A harvester head's rotator hangs by its fork from a link, and this level pin joins the two. Measured from the outer face of the first fork ear, the ears lie at 0 to 32 and 133 to 165 mm, both bored 35 mm. The link between them has two bronze bushes, from 32.5 to 69.5 and from 95.5 to 132.5 mm. They need grease, and the link offers no way in for it. Midway between the bushes a friction brake's disc surrounds the pin and must stay dry. The joint swings 25 degrees each way under 56 kN at worst, counting the crane's jerks. Mechanics must be able to draw the pin without a press. 70 a year.

Grease can only come through the pin, and it must not reach the disc. A 9 mm bore runs in from the head, under a nipple, and two 5.5 mm outlets leave it 48 and 110 mm along, each inside a bush. A single outlet in the middle would oil the brake. So would these two if the bushes' inner ends were open: the outlet at 110 mm lies 14.5 mm from the disc's end of its bush but 22.5 mm from the outer end, so grease would come out at the brake first. The bushes' designer is therefore asked for a 34.65 x 1.78 mm O-ring in each bush, in a groove 37.8 mm across and 2.4 mm wide that starts 3 mm from its inner end. The pin squeezes the ring by 0.35 mm, a fifth of its thickness, and grease leaves at the outer ends. The disc stays dry only with both rings in place. The outlet at 110 mm passes both whenever the pin goes in or out, so the outlets are countersunk to 7.5 mm, and their edges are polished round after grinding, so that they don't cut the rings.

Each ear carries 28 kN, 35 mm from the middle of the nearer bush. That is 980 N m, and a 35 mm shank sees about 230 MPa. 42CrMo4 leaves a margin for the cross holes, and takes the induction-hardened, ground surface that the bushes want.

The pin is turned with a 49 mm head for one ear. It ends 2.5 mm inside the other, with an M16 thread, so that a bolted disc bears on the ear and pulls the head tight. The bore stops short of that thread, and no grease escapes there.

CAD program (build123d, mm):

```python
"""Rotator pin. Its head stands on z = 0, the outer face of the first fork ear; the shank runs from there toward -z."""

import math
from collections import namedtuple
from build123d import *

Ram = namedtuple("Ram", "bore outer rod pin eye_r eye_w shortest stroke neck nose ports clock", defaults=[0])
Pivot = namedtuple("Pivot", "pin seat tube_bore outer length bush_length")
SKIN = 6
PLATE_T = 15
SHELF_T = 20
PIN_PLAY = 0.06  # in a reamed H7 bore
PIN_SHORT = 2.5  # a pivot pin ends so far inside its last plate, so that its keeper seats whatever the plates' thickness
LEAD_IN = 1
GREASEWAY, GREASE_OUTLET, OIL_HOLE, NIPPLE_D, NIPPLE_THREAD = 9, 5.5, 4, 10, 9  # M10 x 1
GREASED = {"tilt": (56,), "rotator": (48, 110), "crane": (38, 96)}  # where a pin's greaseway comes out, from its head
BASE_Z, LOWER_Z, MIDDLE_Z, TOP_Z = 150, 442, 890, 1182
UPPER_LUG_Z = (942, 978, 1057)
LOWER_LUG_Z = (305, 364)
ARM_PIVOT = Pivot(pin=40, seat=50, tube_bore=46, outer=76, length=389, bush_length=55)
ARM_TOP_Z = 795
ARM_LUG_Z = (726, 837)
TILT_PIVOT = ARM_PIVOT._replace(outer=92, length=60)
EAR_X, CRANK_EAR_X, TILT_BOSS_X = 250, 179, 279.5
FORK_GAP = 101
FORK_EAR = 32
ROTATOR_PIN = 35
CHEEK_GAP = 103
WHEEL_RAM = Ram(bore=20, outer=28, rod=12, pin=12, eye_r=12, eye_w=15, shortest=133, stroke=58, neck=22, nose=22, ports=(40, 70))
HEAD_T = 8


def rounded_path(corners, closed):
    """Lines through the corners, with a tangent arc at each that has a radius."""
    points, ends, edges = [Vector(c[0], c[1]) for c in corners], [], []
    for k, (corner, point) in enumerate(zip(corners, points)):
        if len(corner) < 3:
            ends.append((point, point))
            continue
        back, on = (points[k - 1] - point).normalized(), (points[(k + 1) % len(points)] - point).normalized()
        half = math.radians(back.get_angle(on)) / 2
        reach, rise = corner[2] / math.tan(half), corner[2] / math.sin(half) - corner[2]
        ends.append((point + back * reach, point + on * reach))
        edges.append(Edge.make_three_point_arc(ends[-1][0], point + (back + on).normalized() * rise, ends[-1][1]))
    for k in range(0 if closed else 1, len(points)):
        if (ends[k][0] - ends[k - 1][1]).dot(points[k] - points[k - 1]) <= 0:
            raise ValueError(f"the radii at {corners[k - 1]} and {corners[k]} overlap")
        edges.append(Edge.make_line(ends[k - 1][1], ends[k][0]))
    return Wire(edges)


def outline(corners, plane=Plane.XY):
    with BuildSketch(plane) as sketch:
        add(Face(rounded_path(corners, True)))
    return sketch.sketch


def turned(corners):
    """The half section (radius, z) of a round piece."""
    return outline(corners, Plane.XZ)


def sideways(x, y=0, z=0):
    """For a piece drawn in y and z; its thickness runs from x to the right."""
    return Location(Plane((x, y, z), x_dir=(0, 1, 0), z_dir=(1, 0, 0)))


OUTER_EAR_X = TILT_BOSS_X + TILT_PIVOT.length + 1.5
GRIPS = {  # what each pin passes through
    "upper knife": TOP_Z + PLATE_T - MIDDLE_Z, "lower knife": LOWER_Z + SHELF_T - BASE_Z, "arm": MIDDLE_Z + SHELF_T - LOWER_Z,
    "tilt": OUTER_EAR_X + SHELF_T - EAR_X, "rotator": FORK_GAP + 2 * FORK_EAR, "crane": CHEEK_GAP + 2 * SHELF_T,
    "upper eye": UPPER_LUG_Z[2] + PLATE_T - UPPER_LUG_Z[1], "knife double": UPPER_LUG_Z[2] + PLATE_T - UPPER_LUG_Z[0],
    "knife rod": UPPER_LUG_Z[1] + PLATE_T - UPPER_LUG_Z[0], "knife eye": LOWER_LUG_Z[1] + PLATE_T - LOWER_LUG_Z[0],
    "arm eye": ARM_TOP_Z + PLATE_T - ARM_LUG_Z[0], "arm double": ARM_LUG_Z[1] + PLATE_T - ARM_LUG_Z[0], "arm rod": ARM_LUG_Z[1] + PLATE_T - ARM_TOP_Z,
    "tilt eye": EAR_X + SHELF_T - CRANK_EAR_X, "wheel eye": WHEEL_RAM.eye_w + 1 + 2 * SKIN,
}
diameter = ROTATOR_PIN
grip = GRIPS["rotator"]
thread = 16
greased = GREASED["rotator"]
head = 0

r, head, end = (diameter - PIN_PLAY) / 2, head or diameter / 2 + 7, PIN_SHORT - grip
with BuildPart() as part:
    revolve(turned([(0, end), (r - LEAD_IN, end), (r, end + 3), (r, 0), (head, 0), (head, HEAD_T - 2), (head - 2, HEAD_T), (0, HEAD_T)]), Axis.Z)
    with Locations((0, 0, end)):
        Hole(thread / 2, thread + 14)
    if greased:
        with Locations((0, 0, HEAD_T)):
            Hole(GREASEWAY / 2, HEAD_T + greased[-1] + OIL_HOLE)
            Hole(NIPPLE_D / 2, NIPPLE_THREAD)
        with Locations(*[sideways(r + LEAD_IN, 0, -z) for z in greased]):  # countersunk, and polished round after grinding, to spare the bushes' O-rings
            CounterSinkHole(GREASE_OUTLET / 2, GREASE_OUTLET / 2 + 2 * LEAD_IN, depth=r + LEAD_IN, counter_sink_angle=90)

result = part.part
```
